We need a bracket, 200 a year, between two drives at the top of a robot's arm.

Origin: on the fore-aft roll axis; x left, y rearward, z up.
- Roll output: face at y = -27, looking forward; 20 mm pilot, six M4 on 30 mm (first 30° from x), 3 mm dowel at x = 15. A 4 mm lead comes out of its centre.
- Upper-arm drive: a 58 mm can hanging from z = -82 on the z axis; 45 mm seat, six M3 on 51 mm, first 30° from y. The lead plugs into its top.
- Covers: M3 screws at (±22.5, -39, 0) from the front, at (-29, 6, -78) from the side, and at (-27.6, 17.9, -78) from the side but turned 22.5° to the rear. They leave you x = ±32 and 40 mm in front; at z = -82 their front corners are rounded to 31 mm about (±5, -9.5).

Peak torque: 38 N m about any axis. Dry rooms.

An angle does the job: an upright 12 mm thick in front of the roll output, and an 8 mm foot over the lower can. It is milled from 7075-T6 in one piece, with 8.5 mm radii where the upright's two sides meet the foot. The inner corner behind the upright is drawn square, though it is bent too: before the part is made it must get a 1 mm radius, for which the can's screw heads, 2.2 mm from the upright, leave room.

The upright fills the space from y = -39 to -27. The screw heads sink into it and clamp 4 mm, so they don't stand in the lead's way. The lead leaves the roll drive's centre in front, but its plug is behind the upright. It therefore runs down a channel 12.4 wide and 4 deep, past two holes for a cable tie, and through a 10 mm hole at z = -54.

That hole is the upright's weakest section. The front edges are trimmed there to the foot's outline, so the metal beside the channel has a section modulus of about 500 mm³, and 38 N m gives 38,000 / 500 = 76 MPa.

The foot has a ring that centres the can and a 43 mm opening for the plugs. The cover screws are tapped into the upright's face and the foot's edge.

CAD program (OpenSCAD, mm):

```openscad
// Shoulder bracket. A channel from the roll output to the rear of the upper arm's yaw drive.

$fn = 96;
eps = 0.01;

LEAD_IN = 0.5;
MILLED_PLAY = 0.1;  // clearance of a spigot that is milled
CLEAR_3 = 3.4;
CLEAR_4 = 4.5;
HEAD_D_4 = 7;  // ISO 4762
TIE_SPAN = 8;

// The small actuator
mount_count = 6;
mount_circle = 51;  // bolt circle of the case
out_count = 6;
out_circle = 30;    // bolt circle of the output
pilot = 20;         // spigot of the output
room = 45;          // bore for motor and board

SPIGOT = 2.5;
SPIGOT_CHAMFER = 0.3;
DOWEL_D = 3;
DOWEL_DEPTH = 4.5;

BRACKET_Y = [-39, -27];
BRACKET_FLOOR = -35;
front = BRACKET_Y[0];
back = BRACKET_Y[1];
thickness = back - front;
grip = 4;           // under the heads of the output screws

FOOT_Z = [-82, -74];
foot_thickness = FOOT_Z[1] - FOOT_Z[0];
foot_half = 29;
front_half = 14;
WELL_Z = -78;

// A sketch in (x, z) extruded along y from start to end.
module prism_y(start, end) {
    translate([0, end, 0])
        rotate([90, 0, 0])
            linear_extrude(end - start)
                children();
}

module bolt_circle(diameter, count, start = 0) {
    for (k = [0 : count - 1])
        rotate(start + 360 * k / count)
            translate([diameter / 2, 0, 0])
                children();
}

// The outline round two circles on the z axis and their common tangents.
module lever(a, radius_a, b, radius_b) {
    hull() {
        translate([0, a]) circle(radius_a);
        translate([0, b]) circle(radius_b);
    }
}

// A strip that runs from start down to a wall at root, with the fillets that the cutter leaves there.
module strap(half, start, root, radius) {
    wide = half + radius + 1;
    offset(r = -radius) offset(delta = radius) {
        translate([-half, root - 1]) square([2 * half, start - root + 1]);
        translate([-wide, root - 1]) square([2 * wide, 1]);
    }
}

module foot() {
    front_r = 12;
    rear_r = 18;
    slant = atan2(back - front, foot_half - front_half);
    reach = front_r * tan((90 - slant) / 2);
    hull() {
        polygon([[-front_half, front], [front_half, front], [0, 0]]);
        for (side = [1, -1]) {
            translate([side * (foot_half - front_r), back + reach]) circle(front_r);
            translate([side * (foot_half - rear_r), 29 - rear_r]) circle(rear_r);
        }
    }
}

// On the output face of the roll drive, z into the bracket.
module shoulder_roll() {
    translate([0, back, 0]) rotate([90, 0, 0]) children();
}

// On the rear face of the yaw drive, z into the drive.
module arm_yaw() {
    translate([0, 0, FOOT_Z[0]]) rotate([180, 0, 90]) children();
}

// Pilot bore, dowel hole and screws, sunk to the grip.
module output_mount() {
    r = pilot / 2;
    translate([0, 0, -eps]) {
        cylinder(h = thickness + 2 * eps, r = r);
        cylinder(h = LEAD_IN + eps, r1 = r + LEAD_IN + eps, r2 = r);
        translate([out_circle / 2, 0, 0])
            cylinder(h = DOWEL_DEPTH + eps, d = DOWEL_D + 0.1);
    }
    bolt_circle(out_circle, out_count, 180 / out_count) {
        union() {
            translate([0, 0, -eps])
                cylinder(h = thickness + 2 * eps, d = CLEAR_4);
            translate([0, 0, grip])
                cylinder(h = thickness - grip + eps, d = HEAD_D_4 + 0.6);
        }
    }
}

module spigot() {
    r = (room - MILLED_PLAY) / 2;
    translate([0, 0, -1])
        cylinder(h = SPIGOT - SPIGOT_CHAMFER + 1, r = r);
    translate([0, 0, SPIGOT - SPIGOT_CHAMFER])
        cylinder(h = SPIGOT_CHAMFER, r1 = r, r2 = r - SPIGOT_CHAMFER);
}

// Opening for the plugs, holes for the screws.
module rear_mount() {
    translate([0, 0, -foot_thickness - eps]) {
        cylinder(h = foot_thickness + SPIGOT + 2 * eps, r = room / 2 - 1);
        bolt_circle(mount_circle, mount_count, 180 / mount_count)
            cylinder(h = foot_thickness + 2 * eps, d = CLEAR_3);
    }
}

// A blind hole from a point on the surface; angle is the way out from there.
module well(at, angle) {
    translate(at)
        rotate([0, -90, angle])
            translate([0, 0, -eps])
                cylinder(h = 13 + eps, d = 3);
}

difference() {
    union() {
        difference() {
            prism_y(front, back) {
                lever(0, 27, -44, 19);
                strap(19, -44, FOOT_Z[1], 8.5);
            }
            translate([0, 0, -80])
                linear_extrude(36)
                    difference() {
                        translate([-40, front - 1]) square([80, 1 - front]);
                        foot();
                    }
        }
        translate([0, 0, FOOT_Z[0]])
            linear_extrude(foot_thickness)
                foot();
        arm_yaw() spigot();
    }

    prism_y(front - eps, BRACKET_FLOOR)
        lever(0, 6.2, -54, 6.2);
    prism_y(front - eps, back + eps) {
        translate([0, -54]) circle(d = 10);  // cable way
        for (side = [1, -1])
            translate([side * TIE_SPAN / 2, -36]) circle(d = CLEAR_3);
    }
    shoulder_roll() output_mount();
    arm_yaw() rear_mount();

    for (side = [1, -1])
        well([side * 22.5, front, 0], -90);
    well([-foot_half, 6, WELL_Z], 180);
    well([-11 - 18 * cos(22.5), 11 + 18 * sin(22.5), WELL_Z], 157.5);
}
```
